Two compound gears of a steering servo turn freely, one above the other, on this fixed pin. It stands in two brass inserts with 2.00 mm bores, each closed behind by the case: the lower from 0 to 1.7 mm, the upper from 11.4 to 13.1 mm. The upper insert comes down with the cover after the gears are on. The gears have 2.00 mm reamed bores and fill the space between. At the worst stall the upper gear's tangential tooth forces are 163 N at 6.95 mm and 58 N at 10.15 mm, both the same way. Play on the pin shows up at the steering horn, so keep it small. It runs in grease, 1,500 a year.

Bending decides the material. Between the inserts the two forces give about 430 N mm, which is 570 MPa in a pin of 1.98 mm. Hardened stainless 420 bears that, and also gives the gears a hard surface to run on.

I turn the pin and grind it to 1.98 mm. That leaves 0.02 mm in the reamed bores, enough for grease, though it makes up a good part of the play at the horn. The gears and the cover's insert slide on from the free end.

The lowest 1.5 mm is a foot of 2.02 mm, pressed into the lower insert so that the pin neither turns nor lifts out with the cover. The length is 12.9 mm, which stops 0.2 mm short of the upper seat's floor, so the pin never holds the cover off its joint. Both ends have 0.3 mm chamfers to lead them in.

The part in FreeCAD (millimetres):

```python
"""Centre pin."""

import FreeCAD as App
import Part
from FreeCAD import Vector

LEAD_IN = 0.3
UPPER_ROOM_Z = 33.1
PIN_HOLE = 2
PIN_D = 1.98
PIN_END_PLAY = 0.2
PIN_PRESS, PIN_FOOT_L = 0.02, 1.5  # each pin's foot is pressed into its lower insert; with the teeth, half a degree of play is left at the horn
PIN_FOOT_D = PIN_HOLE + PIN_PRESS
INSERT_L = 1.7
INSERT_PROUD = 0.2
CENTRE_PIN_Z = 21.5
COVER_SEAT_Z = UPPER_ROOM_Z - INSERT_PROUD + INSERT_L
CENTRE_PIN_L = round(COVER_SEAT_Z - PIN_END_PLAY - CENTRE_PIN_Z, 2)


def rim(part, z):
    """The outer edges of the flat face at height z."""
    return [e for e in part.Edges if abs(e.CenterOfMass.z - z) < 0.01]


length = CENTRE_PIN_L

pin = Part.makeCylinder(PIN_D / 2, length)
pin = pin.fuse(Part.makeCylinder(PIN_FOOT_D / 2, PIN_FOOT_L)).removeSplitter()
pin = pin.makeChamfer(LEAD_IN, rim(pin, 0) + rim(pin, length))

result = pin
Part.show(result)
```
